- Protects a cable bundle where it rises through the hollow gear reducer in a robot's base. Datum: the top of the reducer's output ring, downward positive.
- Output ring: bore 32, down to 23 mm. It turns slowly, and this part turns with it.
- Fast shaft: bore 32, from 23 to 72 mm, up to 3,750 rpm.
- The hole above the output ring is 50 across.
- Bundle: 12 mm of fine wires in a braided sleeve and an air hose, twisting up to 170° each way.
- 600 needed a year; no access once the robot is assembled.

Wires that touch a shaft at 3,750 rpm don't last, so the tube has to line the whole shaft while it is held only by the slow ring above. I turn it from PA6, which is slippery, insulates, and has no hard edge to cut a braid.

The top 12 mm is 31.9 across and is bonded into the 32 bore. A flange 2 mm thick and 38 across sets the depth. Below the seat the tube steps down to 30.8, which leaves 0.6 mm all round to the spinning bore. The seat ends well above the fast shaft, so adhesive is not carried down to it.

The wall is 1.5 mm, and the 27.8 bore leaves the 12 mm bundle loose enough to twist. The tube ends 84 mm down, 12 past the shaft, so a slack wire can't curl back against the shaft's end. Both mouths are chamfered.

The model, in build123d:

```python
"""J1 guide tube. z = 0 is the top of the output ring and z points up, so the brief's depths are negative here."""

import math
from collections import namedtuple
from build123d import *

MIDDLE = (0, 0)
PITCH = {3: 0.5, 4: 0.7, 5: 0.8, 6: 1.0, 8: 1.25, 12: 1.0}
TAP_DRILL = {3: 2.5, 4: 3.3, 5: 4.2, 6: 5.0, 8: 6.8, 12: 11.0}
LEAD_IN = 0.5
DRILL_POINT = 140
PRONG_PAD = 60
J3_SEAT = 51.5
FORK_SEAM = 46
J5_SEAT = 41
WRIST_NOSE = -52
WRIST_SEAT = 24
J5_OUTPUT = 19.5
J6_OUTPUT = -67
MITRE_SHIM = 0.3
Reducer = namedtuple("Reducer", "size ratio body flange front back long case_bolts output output_bolts spigot shaft bore nose tail collar grams shares sunk hub", defaults=((0.52, 0.3, 0.18), 0, (0, 0)))
SPIGOT_HIGH = 2
REDUCER = {
    "J1": Reducer(32, 50, 106, 126, 4, 16, 48, (116, 8, 5), 86, (70, 8, 6), 50, 42, 32, 0, 22, (64, 56), 3100),
    "J2": Reducer(32, 80, 106, 126, 16, 24, 42, (116, 8, 5), 86, (70, 8, 6), 50, 32, 0, 0, 0, None, 2500),
    "J3": Reducer(32, 50, 112, 142, 2, PRONG_PAD - J3_SEAT, 43, (125, 8, 4), 68, (56, 8, 5), 44, 28, 0, 23, 0, None, 3200, (0.66, 0.17, 0.17), sunk=2.5),
    "J4": Reducer(17, 50, 64, 80, 5, 11, 34, (72, 6, 3), 52, (42, 6, 4), 32, 24, 21, 0, 13.5, (38, 39.5), 720),
    "J5": Reducer(20, 50, 70, 90, J5_SEAT - J5_OUTPUT, FORK_SEAM - J5_OUTPUT, 27, (77, 12, 3), 46, (27, 6, 4, 48), 16, 8, 0, 0, 9, (11, 28), 800, (0.65, 0.21, 0.14), sunk=2),
    "J6": Reducer(17, 50, 60, 80, 7, WRIST_NOSE - J6_OUTPUT, 34, (70, 6, 3), 45, (32, 6, 3), 24, 21, 17, 0, 18.5, (25, -J6_OUTPUT - WRIST_SEAT - MITRE_SHIM), 700, (0.61, 0.24, 0.15), hub=(36, 4.5)),
}


def point(side, level, spot=MIDDLE):
    values = list(spot)
    values.insert("XYZ".index(side[1]), level)
    return Vector(*values)


def sign(side):
    return 1 if side[0] == "+" else -1


def way(side):
    return point(side, sign(side))


def on(side, level, spot=MIDDLE, turn=0):
    """The place whose z looks toward that side."""
    return Plane(point(side, level, spot), point(side, 0, (1, 0)), way(side)).location * Rot(0, 0, turn)


def polar(radius, angle, at=MIDDLE):
    return at[0] + radius * math.cos(math.radians(angle)), at[1] + radius * math.sin(math.radians(angle))


def slope(degrees):
    return math.tan(math.radians(degrees))


def rod(side, d, start, end, at=MIDDLE, draft=0):
    """A round boss of diameter d at its end, thicker toward its start by the draft."""
    plane, long = Plane(on(("+" if end > start else "-") + side[1], start, at)), abs(end - start)
    return Solid.make_cone(d / 2 + long * slope(draft), d / 2, long, plane) if draft else Solid.make_cylinder(d / 2, long, plane)


def contour(side, level, outline, r=0, grow=0):
    wire = Wire.make_polygon([point(side, level, spot) for spot in outline])
    if grow:
        wire = wire.offset_2d(grow, kind=Kind.INTERSECTION)
    face = Face(wire)
    return face.fillet_2d(r + grow, face.vertices()).outer_wire() if r else wire


def between_arcs(a, b):
    """The outline between two arcs, each through three points."""
    return Wire([Edge.make_three_point_arc(*a), Edge.make_line(a[2], b[2]), Edge.make_three_point_arc(*b[::-1]), Edge.make_line(b[0], a[0])])


def prism(side, outline, start, end, r=0):
    return Solid.extrude(Face(contour(side, start, outline, r)), point(side, end - start))


def broken(profile):
    """A lathe profile of (radius, z) with each third value, a chamfer, worked in."""
    out = []
    for before, here, after in zip(profile[-1:] + profile[:-1], profile, profile[1:] + profile[:1]):
        for other in (before, after) if len(here) > 2 else (None,):
            part = here[2] / math.dist(here[:2], other[:2]) if other else 0
            out.append(tuple(a + (b - a) * part for a, b in zip(here[:2], other or here)))
    return out


def half_section(profile):
    return Face(Wire.make_polygon([(r, 0, z) for r, z in broken(profile)]))


def spun(profile):
    return Solid.revolve(half_section(profile), 360, Axis.Z)


Bore = namedtuple("Bore", "side d top floor at core mouth keep", defaults=(MIDDLE, 0, None, 0))
BackFace = namedtuple("BackFace", "side d face to at through")
Holes = namedtuple("Holes", "side kind d top deep spots pitch", defaults=(0,))  # kind: drill, tap, ream, flat or sink; a pitch only where it isn't the usual one
Keyway = namedtuple("Keyway", "side wide ends top floor")
Band = namedtuple("Band", "side at radii angles top floor")  # a sector of a ring, with both ends in free air
Track = namedtuple("Track", "side at radius wide angles top floor")  # a curved slot; the angles are those of its round ends' centres


def hole_profile(f):
    kind, d, deep, tip = f.kind, f.d, f.deep, 1 / slope(DRILL_POINT / 2)
    if kind == "flat":
        return [(0, 0), (d / 2, 0), (d / 2, -deep), (0, -deep)]
    if kind == "sink":
        return [(0, 0), (d / 2, 0), (0, -d / 2)]
    if kind == "drill":
        return [(0, 0), (d / 2, 0), (d / 2, -deep), (0, -deep - tip * d / 2)]
    core, drilled = pilot_hole(f)
    return [(0, 0), (d / 2, 0), (d / 2, -deep), (core / 2, -deep), (core / 2, -drilled), (0, -drilled - tip * core / 2)]


def pitch_of(f):
    return f.pitch or PITCH[f.d]


def pilot_hole(f):
    """The drill that goes before a tap or reamer, and its depth."""
    if f.kind != "tap":
        return f.d - 0.2, f.deep + 1
    return round(f.d - f.pitch, 1) if f.pitch else TAP_DRILL[f.d], f.deep + 2 * pitch_of(f)


def track_outline(f):
    plane = Plane(on(f.side, f.top))
    middle = [plane.to_local_coords(point(f.side, f.top, polar(f.radius, angle, f.at))) for angle in (f.angles[0], sum(f.angles) / 2, f.angles[1])]
    with BuildSketch(plane) as outline:
        SlotArc(Edge.make_three_point_arc(*middle), f.wide)
    return outline.sketch.face()


def removed_by(f):
    if isinstance(f, Holes):
        tool = spun(hole_profile(f))
        return [tool.moved(on(f.side, f.top, spot)) for spot in f.spots]
    if isinstance(f, BackFace):
        return [rod(f.side, f.d, f.face, f.to, f.at)]
    if isinstance(f, Keyway):
        start, end = (point(f.side, f.top, spot) for spot in f.ends)
        slot = Wire([Edge.make_line((0, 0), ((end - start).length, 0))]).offset_2d(f.wide / 2)
        return [Solid.extrude(Plane(start, end - start, way(f.side)) * Face(slot), point(f.side, f.floor - f.top))]
    if isinstance(f, Band):
        arcs = [[point(f.side, f.top, polar(r, angle, f.at)) for angle in (f.angles[0], sum(f.angles) / 2, f.angles[1])] for r in f.radii]
        return [Solid.extrude(Face(between_arcs(*arcs)), point(f.side, f.floor - f.top))]
    if isinstance(f, Track):
        return [Solid.extrude(track_outline(f), point(f.side, f.floor - f.top))]
    if not isinstance(f, Bore):
        return [prism(f.side, f.outline, f.top, f.floor, getattr(f, "r", 0))]
    r, high = f.d / 2, abs(f.top - f.floor)
    wall = [(r, high)]
    if f.mouth is not None:
        mouth = abs(f.mouth - f.floor)
        wall = [(r, mouth - LEAD_IN), (r + LEAD_IN, mouth)] + [(r + LEAD_IN, high)] * (high > mouth)
    return [spun([(f.keep / 2, 0), (r, 0), *wall, (f.keep / 2, high)]).moved(on(f.side, f.floor, f.at))]


def machine(features):
    """Cuts the features out of the part that is being built, one side at a time."""
    for side in dict.fromkeys(f.side for f in features):
        add([solid for f in features if f.side == side for solid in removed_by(f)], mode=Mode.SUBTRACT)


R1, R2, R3, R4, R5, R6 = REDUCER.values()


def guide_tube(r):
    """Bonded into a hollow reducer's output, it keeps the harness off the fast input shaft."""
    seat, tube, bore, end = r.bore / 2 - 0.05, r.bore / 2 - 0.6, r.bore / 2 - 2.1, -SPIGOT_HIGH - r.long - r.tail - 12
    return [(bore, end, 0.8), (tube, end, 0.3), (tube, -14), (seat, -12), (seat, 0), (seat + 3, 0), (seat + 3, 2, 0.3), (bore, 2, 1.5)]


profile = guide_tube(R1)
cuts = ()

with BuildPart() as piece:
    revolve(half_section(profile), Axis.Z)
    machine(cuts)

result = piece.part
```
